We need the soft underside of a walking robot's body, five a year. It covers a foam filling and a hard frame, and the legs pass through it.

Datum: body centre at the height of the seam, z up.
- Outline at the seam 112 × 122 mm. The foam reaches 27.4 mm below the datum.
- The upper edge meets a glued band. That edge runs 2.5 mm below datum height at the hips and dips 4.5 mm further away from them.
- Six leg necks, 15 mm across with ball ends, are centred at (±47, ±49) and (0, ±59), z = −12.2. They lean 37° from upright, with their lower ends outward, turned in plan from the y axis by 20° toward −x (front), 7° toward −x (middle) and 32° toward +x (rear).
- From each ball a peg 9 mm across, with a flat 3.5 mm from its axis on the outer side, goes on up through the cover. It stands 2.5 mm off the neck's axis, toward the leg's inner side.
- The frame's sockets start 10 mm up the axis from each ball's centre. The cover must not disturb how the pegs seat.
- It carries no leg load, but people handle it.

The cover has to stretch over six leaning pegs and feel soft, so it is cast in silicone, 1.5 mm thick. The mould is a hollow and a dome parted along the wavy rim. Six ball studs in the hollow form the dishes, and the soft skin peels off them although they lean in different directions.

Each dish follows the neck's ball end at 7.5 mm radius. Between ball and socket there is 10 − 7.5 = 2.5 mm on the axis. The skin takes 1.5 of it and leaves 1 mm free, so it is never clamped and can't tilt a leg. Below the ball the dish opens by 6° a side.

The peg holes have the peg's own flatted shape, 0.25 mm smaller all round, so the rubber closes on the pegs without glue. A fine groove, 1 mm wide and 0.4 deep, runs along the belly.

The part in build123d (millimetres):

```python
"""Lower skin. A soft cover only: each dish lies between a collar and the frame's socket."""

import functools
import math
from build123d import *

BODY_LENGTH, BODY_WIDTH = 112, 122
RIM_FULLNESS, POLE_FULLNESS = 4.1, 2.6  # of the outline in plan: 2 is an ellipse, 6 nearly square
BACK_HEIGHT, BACK_FULLNESS = 17, 2.4
LOBE_HEIGHT, LOBE_REACH = 1.5, 18  # the back swells over each hip
BELLY_DEPTH, BELLY_FULLNESS = 29, 2.6
SEAM_Z = 122.5
SEAM_HEIGHT = 5
SEAM_DIP = 4.5
CREASE_WIDTH, CREASE_DEPTH = 1, 0.4  # a fine seam runs along the middle of the belly
SKIN = 1.5
CORNER_HIP_X, CORNER_HIP_Y, MIDDLE_HIP_Y = 47, 49, 59
SPLAY = 37  # from upright
FAN = (-20, -7, 32)  # how far the front, middle and rear legs stand turned toward +x
SEAT_FLARE, SKIN_GRIP = 6, 0.25  # the mouth of the skin's dish round each collar, and how far its hole is stretched by the peg
PEG_D, PEG_FLAT, PEG_OFFSET, PEG = 9, 3.5, 2.5, 20  # the collar's peg stands toward the leg's inner side, and ends this far above the ball's centre
SOCKET = 10
HIP_CAP_AT = 13
TOE_AT = 125
NECK_D = 15
FOOT_D = 21
HIP_Z = FOOT_D / 2 + TOE_AT * math.cos(math.radians(SPLAY))
BALL_R = NECK_D / 2
DOWNWARD = (Align.CENTER, Align.CENTER, Align.MAX)
STANCE = {"A1": (-1, -1), "A2": (-1, 0), "A3": (-1, 1), "B1": (1, -1), "B2": (1, 0), "B3": (1, 1)}


def hip(side, row):
    """A leg's own frame: z up its axis, x on its outer side."""
    centre = (row * CORNER_HIP_X, side * (CORNER_HIP_Y if row else MIDDLE_HIP_Y), HIP_Z)
    return Pos(centre) * Rot(0, 0, side * (90 - FAN[row + 1])) * Rot(0, -SPLAY, 0)


LEGS = {leg: hip(*stance) for leg, stance in STANCE.items()}
SEATS = [Pos(0, 0, -SEAM_Z) * place for place in LEGS.values()]


def flatted(diameter, flat, grow=0.0):
    """A round section with one flat, on its +x side."""
    with BuildSketch() as sketch:
        Circle(diameter / 2 + grow)
        with Locations((flat + grow, 0)):
            Rectangle(diameter, 2 * diameter, align=(Align.MIN, Align.CENTER), mode=Mode.SUBTRACT)
    return sketch.sketch


def on_peg(height):
    return Vector(-PEG_OFFSET, 0, height)


def peg(start, end, grow=0.0):
    """The keyed section of a hip's peg, between two heights over the ball's centre."""
    with BuildPart() as part:
        extrude(Pos(on_peg(start)) * flatted(PEG_D, PEG_FLAT, grow), amount=end - start)
    return part.part


def nearness(x, y):
    """1 over a hip, and 0 far from all of them."""
    return sum(math.exp(-(math.hypot(x - seat.position.X, y - seat.position.Y) / LOBE_REACH) ** 2) for seat in SEATS)


def plan(inset=0.0, z=0.0, size=1.0, swell=0.0, dip=0.0):
    """The body's outline at height z: inset from the rim, then shrunk to size, rounder as it shrinks, raised by swell near the hips and lowered by dip between them."""
    fullness = POLE_FULLNESS + (RIM_FULLNESS - POLE_FULLNESS) * size ** 4
    points = []
    for k in range(40):
        c, s = math.cos(k * math.pi / 20), math.sin(k * math.pi / 20)
        reach = size * (abs(c) ** fullness + abs(s) ** fullness) ** (-1 / fullness)
        x, y = BODY_LENGTH / 2 * reach * c, BODY_WIDTH / 2 * reach * s
        near = nearness(x / size, y / size)
        points.append((x - inset * reach * c, y - inset * reach * s, z + swell * near - dip * (1 - near)))
    return Wire([Edge.make_spline(points, periodic=True, parameters=list(range(41)))])


@functools.cache
def cushion(inset=0.0):
    """The whole body, lofted from the belly's pole to the back's."""
    sections = []
    for k in range(-12, 13):
        rise, fullness, swell = (BACK_HEIGHT - inset, BACK_FULLNESS, LOBE_HEIGHT) if k > 0 else (inset - BELLY_DEPTH, BELLY_FULLNESS, 0)
        lean, fade = math.radians(86) * abs(k) / 12, math.pi * min(1, abs(k) / 10)
        c, s = math.cos(lean), math.sin(lean)
        reach = (c ** fullness + s ** fullness) ** (-1 / fullness)
        sections.append(plan(inset, rise * reach * s, reach * c, swell * math.sin(fade) ** 2, SEAM_DIP * math.cos(fade / 2) ** 2))
    return Solid.make_loft(sections)


@functools.cache
def layer(low, high):
    """What lies between two heights over the seam's wavy middle."""
    grid = [[(x, y, low - SEAM_DIP * (1 - nearness(x, y))) for y in range(-75, 76, 5)] for x in range(-70, 71, 5)]
    return Solid.extrude(Face.make_surface_from_array_of_points(grid, tol=0.05), (0, 0, high - low))


def seat(grow=0.0):
    """The dish that takes a hip collar's round end."""
    ball = BALL_R + grow
    with BuildPart() as part:
        with BuildSketch(Plane.XZ):
            with BuildLine():
                rim = CenterArc((0, 0), ball, SEAT_FLARE, 90 - SEAT_FLARE) @ 0
                Polyline(rim, (rim.X + (rim.Y + HIP_CAP_AT) * math.tan(math.radians(SEAT_FLARE)), -HIP_CAP_AT), (0, -HIP_CAP_AT), (0, ball))
            make_face()
        revolve(axis=Axis.Z)
    return part.part


@functools.cache
def seated_cushion(inset=0.0):
    """The body less its six dishes; with an inset, the room inside that skin."""
    with BuildPart() as part:
        add(cushion(inset))
        with Locations(*SEATS):
            add(seat(inset), mode=Mode.SUBTRACT)
    return part.part


def peg_holes():
    return [place * peg(0, PEG - SOCKET, -SKIN_GRIP) for place in SEATS]


@functools.cache
def creased_cushion():
    """The body's outside, with the seam along its belly."""
    with BuildPart() as crease:
        Box(2 * BODY_LENGTH, CREASE_WIDTH, 2 * BELLY_DEPTH, align=DOWNWARD)
        add(cushion(CREASE_DEPTH), mode=Mode.SUBTRACT)
    with BuildPart() as part:
        add(seated_cushion())
        add(crease.part, mode=Mode.SUBTRACT)
    return part.part


with BuildPart() as part:
    add(creased_cushion())
    add(layer(-2 * BELLY_DEPTH, -SEAM_HEIGHT / 2), mode=Mode.INTERSECT)
    add(seated_cushion(SKIN), mode=Mode.SUBTRACT)
    add(peg_holes(), mode=Mode.SUBTRACT)

result = part.part
```
